We need 400 pulleys a year to drive the hollow input shaft of a robot's shoulder gear. The shaft is 38 mm outside and ends in a flat face with six M3 threads, 7 mm deep, on a 33.5 mm circle. A 5 mm pitch HTD belt, 9 mm wide, runs with its middle 5.5 mm above that face; the ratio asks for 32 teeth here, and the motor's pulley already has flanges. A fixed pipe of 25 mm diameter passes through the middle and must never be touched. The pulley turns at up to 5,500 rpm and passes 2.4 N m at the peak, in a closed, dry housing.

At 5,500 rpm, with a fixed pipe inside, the pulley has to run true. A skirt 5 mm long therefore reaches down over the shaft's 38 mm outside and centres it, while six M3 screws only clamp. At about 3.3 kN each, their friction holds 6 × 3,300 × 0.15 × 0.01675 = 50 N m, far above 2.4.

The teeth are 11 mm wide, 1 mm more than the belt on each side, and begin right at the shaft's face, which puts the belt at its height. The pulley needs no flanges, since the motor's pulley guides the belt. The bore is 28 mm and leaves 1.5 mm round the pipe; it can't grow much, because only 1 mm of metal is left between it and the screw holes. I turn the blank from 6061, mill the grooves and drill it.

CAD program (build123d, mm):

```python
"""J1 input pulley."""

import math
from functools import cache
from types import SimpleNamespace as Sizes
from build123d import *

CLEAR = {3: 3.4, 4: 4.5, 5: 5.5, 8: 9}
LEAD_IN = 0.5
J1 = Sizes(size=25, ratio=80, cover_d=115, cover_h=7, d=110, ring_h=16, out_d=85, out_z=33, pilot=66, bore=29,
           shaft=38, top=20, length=55.5, pcd=102, start=0, out_pcd=77, in_pcd=33.5, m=4, tapped=False, seals=(70, 58))
PULLEY_SCREWS = 6
HTD_5M = Sizes(name="HTD 5M", pitch=5, land=0.57, back=1.1, groove=3.05, depth=2.16, tip=0.45)  # ISO 13050, H5M
FLARE = 8  # of a groove's flanks
BELT_PLAY = 1  # on each side of a belt
J1_BELT = Sizes(form=HTD_5M, width=9, teeth=54, driven=32, driver=30, z=25.5)  # pulls 95 N at the peak, and bears 162 N


def pitch_radius(form, teeth):
    return teeth * form.pitch / (2 * math.pi)


def pulley_face(belt):
    return belt.width + 2 * BELT_PLAY


def ring(d, n, start=0, x=0):
    """n points on a circle."""
    turns = [math.radians(start + 360 * k / n) for k in range(n)]
    return [(x + d / 2 * math.cos(a), d / 2 * math.sin(a)) for a in turns]


def made_pulley(belt, seat_z, way=1, hub_d=0, skirt=0, recess=0, **sizes):
    """A pulley that the shop makes: z = 0 on the face that is bolted on; its teeth begin at z = hub. way is -1 if it hangs under its seat."""
    face = pulley_face(belt)
    return Sizes(teeth=belt.driven, face=face, hub=way * (belt.z - seat_z) - face / 2, hub_d=hub_d, skirt=skirt, recess=recess, **sizes)


J1_PULLEY = made_pulley(J1_BELT, J1.top, hub_d=42, skirt=5, seat=J1.shaft, bore=J1.bore - 1, pcd=J1.in_pcd, m=3)
UP = (Align.CENTER, Align.CENTER, Align.MIN)


def holes(points, d, z0, z1):
    with Locations(*[(x, y, min(z0, z1)) for x, y in points]):
        Cylinder(d / 2, abs(z1 - z0), align=UP, mode=Mode.SUBTRACT)


def chamfered(points):
    """An outline whose corners (r, z, c) are broken by c."""
    out = []
    for k, (r, z, *c) in enumerate(points):
        if not c:
            out.append((r, z))
            continue
        for other in (points[k - 1], points[(k + 1) % len(points)]):
            share = c[0] / math.hypot(other[0] - r, other[1] - z)
            out.append((r + share * (other[0] - r), z + share * (other[1] - z)))
    return out


def section(points):
    """The half section (r, z) of a round piece."""
    with BuildSketch(Plane.XZ) as half:
        Polygon(*chamfered(points), align=None)
    return half.sketch


def tip_radius(form, teeth):
    return round(pitch_radius(form, teeth) - form.land, 2)


def tooth_sector(form, teeth):
    """One pitch of a timing pulley, about +x: a round-bottomed groove with flared flanks, between two rounded tips."""
    tip, r = tip_radius(form, teeth), form.groove / 2
    side, root = Vector(2 * tip, 0).rotate(Axis.Z, 180 / teeth), Vector(0, r).rotate(Axis.Z, FLARE)
    mouth = root + Vector(form.depth, 0).rotate(Axis.Z, FLARE)
    with BuildSketch() as sector:
        Polygon((0, 0), (side.X, -side.Y), (side.X, side.Y), align=None)
        Circle(tip, mode=Mode.INTERSECT)
        with Locations((tip - form.depth + r, 0)):
            Circle(r, mode=Mode.SUBTRACT)
            Polygon((root.X, -root.Y), (mouth.X, -mouth.Y), (mouth.X, mouth.Y), (root.X, root.Y), align=None, mode=Mode.SUBTRACT)
        fillet(sector.vertices().sort_by_distance((tip, 0, 0)).filter_by(lambda v: math.hypot(v.X, v.Y) > tip - 0.01)[:2], form.tip)
    return sector.sketch


def toothed_outline(form, teeth):
    rim = tooth_sector(form, teeth).edges().sort_by(SortBy.LENGTH)[:-2]
    with BuildSketch() as outline:
        make_face([edge.rotate(Axis.Z, 360 * k / teeth) for k in range(teeth) for edge in rim])
    return outline.sketch


def pulley_profile(s):
    top, r = s.hub + s.face, tip_radius(HTD_5M, s.teeth)
    skirt = [(s.seat / 2, 0), (s.seat / 2, -s.skirt, LEAD_IN)] if s.skirt else []
    hub = [(s.hub_d / 2, -s.skirt, 0.3), (s.hub_d / 2, s.hub)] if s.hub_d else []
    recess = [(s.recess_d / 2, top, 0.3), (s.recess_d / 2, top - s.recess)] if s.recess else []
    return [(s.bore / 2, 0, LEAD_IN), *skirt, *hub, (r, s.hub, 0.3), (r, top, 0.3), *recess, (s.bore / 2, top - s.recess, 0.3)]


def face_pulley(s):
    """An HTD 5M pulley that is centred on a pilot and bolted to the end of a hollow shaft or nut. The motor's pulley has the flanges."""
    teeth = toothed_outline(HTD_5M, s.teeth)
    with BuildSketch(Plane.XY.offset(s.hub)) as grooves:
        Circle(tip_radius(HTD_5M, s.teeth) + 1)
        add(teeth, mode=Mode.SUBTRACT)
    with BuildPart() as pulley:
        revolve(section(pulley_profile(s)), Axis.Z)
        extrude(grooves.sketch, s.face, mode=Mode.SUBTRACT)
        holes(ring(s.pcd, PULLEY_SCREWS), CLEAR[s.m], 0, s.hub + s.face)
    return pulley.part


@cache
def make_j1_input_pulley():
    return face_pulley(J1_PULLEY)


result = make_j1_input_pulley()
```
